- Floor of a 20 kg benchtop analyzer, 200 a year. Rocking on two feet puts 98 N on each.
- Datum: top face; x forward from the side panels' front plane, y from the middle, in mm.
- Levelling feet, M6: (40, ±111) and (-202, ±111). Their 33 mm collars start 23 below the top face.
- Side panels: flanges rest on top, with 4.5 holes at x -170 and -30, y ±122.
- Plinth: M3 threads at (47, ±70).
- Power supply: M3 threads at x -152.5 and -47.5, y 17.5 and 94.5.
- Circuit board, 8 above the floor: M3 at x -210 and -120, y -94 and -16.
- A bulkhead stands at x -10 to -8.5, out to y ±114. Acid or base spilt in front of it must fall to the bench.
- M4 earth points: (-208, 8), (-192, 8), (-176, 8), (-50, -60).
- Drain grommet for a 10 mm hole: (-27, 94).
- Room: x -226 to 74, y ±140.

Four feet carry everything, so the floor has to be stiff between them. I fold it from 2 mm DC01 steel, 280 x 264 mm, with a 20 mm skirt all round. It is laser-cut, brushed at the edges, bent and powder-coated.

Two millimetres would give an M6 thread only two turns. The feet therefore screw into press-in nuts, for which the sheet has 8.7 mm holes. The side panels' M4 screws get the same treatment.

Four slots of 52 x 8 mm lie at the bulkhead's foot, and 6 mm of their width is open in front of it. Spills drop through there before they reach the electrics. The 6 mm bridges between the slots are the weak spot.

At the front an apron hangs 9 mm below the skirt. It ends at y ±87, which is 7.5 mm short of the feet's collars.

The earth points and screw places are masked, because powder would insulate them.

The part in FreeCAD (millimetres):

```python
"""Base. z counts from the bench, so the floor's top face lies at z 50; x and y are the brief's."""

import math

import FreeCAD as App
import Part
from FreeCAD import Vector

X, Y, Z = Vector(1, 0, 0), Vector(0, 1, 0), Vector(0, 0, 1)
BOTH = (-1, 1)
CLEAR = {2.5: 2.7, 3: 3.4, 4: 4.5}
CLINCH = {3: (4.2, 6.3, 1.5), 4: (5.4, 7.9, 2), 6: (8.7, 11, 4)}  # hole, body, height
BOTTOM = 50
FLOOR_SCREWS = [(x, s * 122) for s in BOTH for x in (-170, -30)]
BASE_T, BASE_BACK, BASE_FRONT, BASE_HALF, BASE_SKIRT = 2, -222, 58, 132, 20
APRON_HALF, APRON_Z = 87, 21
DRAIN_X, DRAIN_SLOT, DRAIN_PITCH = -6.5, (52, 8), 58  # spills fall through at the bulkhead's foot
DRAIN, GROMMET_HOLE = Vector(-27, 94, BOTTOM), 10  # a leak of the valve is piped out here
FEET = [(x, s * 111) for x in (40, -202) for s in BOTH]
PLINTH_SCREWS = [(47, s * 70) for s in BOTH]
PLATE_X = -10
SUPPLY = Vector(-100, 56, BOTTOM + 8)
SUPPLY_HOLES = [(SUPPLY.x + a * 52.5, SUPPLY.y + b * 38.5) for a in BOTH for b in BOTH]
BOARD = Vector(-169, -55, BOTTOM + 8)
BOARD_HOLES = [(x, s * 39) for x in (-41, 49) for s in BOTH]
EARTH, FRAME_EARTH, RETURN_EARTH = [Vector(-208 + 16 * k, 8, BOTTOM) for k in range(3)]  # the inlet alone; supply and rear panel; 0 V
STRAP = Vector(-50, -60, BOTTOM), Vector(PLATE_X, -60, 88)  # earths the bulkhead and what it carries

r, under = 2 * BASE_T, BOTTOM - BASE_T


def block(x0, x1, y0, y1, z0, z1):
    return Part.makeBox(x1 - x0, y1 - y0, z1 - z0, Vector(x0, y0, z0))


def holes(points, d):
    """Cutters through the floor at the points (x, y)."""
    return [Part.makeCylinder(d / 2, BASE_T, Vector(x, y, under)) for x, y in points]


def slot(x, y, length, width):
    """A cutter through the floor, long in y."""
    w, h = width / 2, (length - width) / 2
    a, b = Vector(x + w, y - h, under), Vector(x + w, y + h, under)
    c, d = Vector(x - w, y + h, under), Vector(x - w, y - h, under)
    wire = Part.Wire([
        Part.LineSegment(a, b).toShape(),
        Part.Arc(b, Vector(x, y + h + w, under), c).toShape(),
        Part.LineSegment(c, d).toShape(),
        Part.Arc(d, Vector(x, y - h - w, under), a).toShape(),
    ])
    return Part.Face(wire).extrude(Z * BASE_T)


def flange(start, end, flat, leg, length, wings, t):
    """A square bend along the outside corner from start to end. The parent face runs off along flat, the leg along leg; wings lengthen the leg to close a corner."""
    span = end - start
    along = Vector(span).normalize()

    def point(u, v):
        return start + flat * u + leg * v

    outer = 2 * t - 2 * t * math.sqrt(0.5)
    inner = 2 * t - t * math.sqrt(0.5)
    profile = Part.Wire([
        Part.Arc(point(0, 2 * t), point(outer, outer), point(2 * t, 0)).toShape(),
        Part.LineSegment(point(2 * t, 0), point(2 * t, t)).toShape(),
        Part.Arc(point(2 * t, t), point(inner, inner), point(t, 2 * t)).toShape(),
        Part.LineSegment(point(t, 2 * t), point(0, 2 * t)).toShape(),
    ])
    bend = Part.Face(profile).extrude(span)

    corners = [point(0, 2 * t), point(t, 2 * t), point(t, length), point(0, length), point(0, 2 * t)]
    side = Part.Face(Part.makePolygon([p - along * wings[0] for p in corners]))
    return bend.fuse(side.extrude(along * (span.Length + sum(wings))))


base = block(BASE_BACK + r, BASE_FRONT - r, r - BASE_HALF, BASE_HALF - r, under, BOTTOM)
parts = []
for s, x in zip(BOTH, (BASE_BACK, BASE_FRONT)):
    parts.append(flange(Vector(x, r + 1 - BASE_HALF, BOTTOM), Vector(x, BASE_HALF - r - 1, BOTTOM), X * -s, Z * -1, BASE_SKIRT, (r + 1, r + 1), BASE_T))
    parts.append(flange(Vector(BASE_BACK + r + 1, s * BASE_HALF, BOTTOM), Vector(BASE_FRONT - r - 1, s * BASE_HALF, BOTTOM), Y * -s, Z * -1, BASE_SKIRT, (2.5, 2.5), BASE_T))
parts.append(block(BASE_FRONT - BASE_T, BASE_FRONT, -APRON_HALF, APRON_HALF, APRON_Z, BOTTOM - BASE_SKIRT))
base = base.multiFuse(parts).removeSplitter()

cuts = [block(BASE_FRONT - BASE_T, BASE_FRONT, -60, -47, 28, 41)]
cuts += holes(FEET, CLINCH[6][0])
cuts += holes(FLOOR_SCREWS, CLINCH[4][0])
cuts += holes(PLINTH_SCREWS + SUPPLY_HOLES, CLEAR[3])
cuts += holes([(BOARD.x + x, BOARD.y + y) for x, y in BOARD_HOLES], CLINCH[3][0])
cuts += holes([(p.x, p.y) for p in (EARTH, FRAME_EARTH, RETURN_EARTH, STRAP[0])], 4)
cuts += holes([(DRAIN.x, DRAIN.y)], GROMMET_HOLE)
cuts += [slot(DRAIN_X, (k - 1.5) * DRAIN_PITCH, *DRAIN_SLOT) for k in range(4)]

result = base.cut(cuts).removeSplitter()
Part.show(result)
```
